- Joins the upright pivot socket of a swing-away wheelchair leg rest to the chassis.
- Datum: the socket's axis at its lower end.
- Socket: steel tube, 25 mm outside, 95 mm tall.
- Chassis: the flat front face of a 20 mm square steel upright, 36 mm behind the axis and centred on it.
- A plastic shoe on the leg rest turns round the socket, from 1 to 23 mm above the datum and out to 18 mm radius. Its two horns must strike this part's sides to end the 80 degree swing.
- Load: 500 N down on the footplate, 169 mm ahead of the axis and 97 mm to one side.
- 2 a year.

The gap from upright to socket is 36 − 12.5 = 23.5 mm, and a flat plate on edge fills it. I laser-cut it from 4.76 mm mild steel, 95 mm tall like the socket, and weld it to both.

The shoe complicates the socket side. A weld bead down there would foul it, so I cut away 2 mm of the edge over the lowest 28 mm. The weld then starts 5 mm above the shoe. The plate still reaches to 14.5 mm from the axis, inside the shoe's 18 mm radius, so the horns strike its flat sides.

That leaves 67 mm of joined height as the weakest section. Bending is slight: 91 N m over 3,560 mm³ is 26 MPa. The sideways offset matters more, because it twists the plate by 48.5 N m and gives about 96 MPa of shear. Thinner sheet would suffer quickly there, since this stress grows with the inverse square of thickness.

The model, in CadQuery:

```python
"""Web, drawn lying flat: x runs forward from the upright's face, 36 mm behind the socket's axis; y runs up from the socket's lower end; z is the thickness."""

import cadquery as cq

PLATE = 4.76
TUBE = 20
FRONT_X = 342
SOCKET_X = 388
SOCKET_D = 25
SOCKET_Z = (288, 383)
WEB_NOTCH = (2, 28)  # keeps the socket's weld above the shoe

long = SOCKET_X - SOCKET_D / 2 - FRONT_X - TUBE / 2
height = SOCKET_Z[1] - SOCKET_Z[0]

result = (
    cq.Workplane("XY")
    .polyline(
        [
            (0, 0),
            (long - WEB_NOTCH[0], 0),
            (long - WEB_NOTCH[0], WEB_NOTCH[1]),
            (long, WEB_NOTCH[1]),
            (long, height),
            (0, height),
        ]
    )
    .close()
    .extrude(PLATE)
)
```
